Job: the outer left wall of a desk organizer's tray. It encloses a stack of notepaper and also carries one side of a leaning calendar panel.

Sizes are from the tray's front face and floor.
- The tray is 120 mm front to rear. The front wall is 27 mm high and the rear wall 20 mm, both 3 mm thick.
- Each has an open-ended notch for this part, 3.1 mm wide and 8.2 mm high, centred 13.5 mm up at the front and 10 mm up at the rear.
- The panel's foot is 2.5 mm thick and leans back 25 degrees. It must stand 20 mm above the floor and be stopped from moving forward past 51 mm.
- When the calendar is folded, the foot is lifted forward over this wall.
- The foot presses down with up to 4 N and forward with 1 N.
- Quantity: 3,000 a year.

One outline can be both wall and seat. From the front to 51 mm the wall is 27 mm high, level with the front wall. Behind that it drops to 20 mm, level with the rear wall. The panel's foot stands on the low part, and the 7 mm step stops it. The step's top corner is rounded to 2 mm, where the foot passes on its way over.

I laser-cut it from 3 mm faced MDF, which needs no tool and only through cuts. A finger at each end, 3 mm long and 8 mm high, fits the 8.2 mm notches with 0.2 mm of play for glue, and ends flush with the tray's outer faces.

A few newtons on a 3 mm edge are no problem for MDF.

The part in FreeCAD (millimetres):

```python
"""Left wall."""

import FreeCAD as App
import Part
from FreeCAD import Vector

MDF = 3
TRAY_D = 120
TRAY_H = 27
STEP, STEP_R = 51, 2  # from the tray's front; it stops the panel's foot
LOW_H = 20  # the walls behind the step
FINGER, TAB, PLAY = 8, 22, 0.2
DECK_D = STEP - MDF
under_deck = False

outline = Part.makePolygon([
    Vector(MDF, 0, 0),
    Vector(TRAY_D - MDF, 0, 0),
    Vector(TRAY_D - MDF, LOW_H, 0),
    Vector(STEP, LOW_H, 0),
    Vector(STEP, TRAY_H, 0),
    Vector(MDF, TRAY_H, 0),
    Vector(MDF, 0, 0),
])
part = Part.Face(outline).extrude(Vector(0, 0, MDF))
step_edges = [
    e for e in part.Edges
    if all(abs(v.X - STEP) < 1e-6 and abs(v.Y - TRAY_H) < 1e-6 for v in e.Vertexes)
]
part = part.makeFillet(STEP_R, step_edges)

fingers = [
    Part.makeBox(MDF, FINGER, MDF, Vector(0, (TRAY_H - FINGER) / 2, 0)),
    Part.makeBox(MDF, FINGER, MDF, Vector(TRAY_D - MDF, (LOW_H - FINGER) / 2, 0)),
]
part = part.multiFuse(fingers).removeSplitter()

if under_deck:
    notch = Part.makeBox(
        TAB + PLAY, MDF, MDF,
        Vector(MDF + (DECK_D - TAB - PLAY) / 2, TRAY_H - MDF, 0),
    )
    part = part.cut(notch)

result = part
Part.show(result)
```
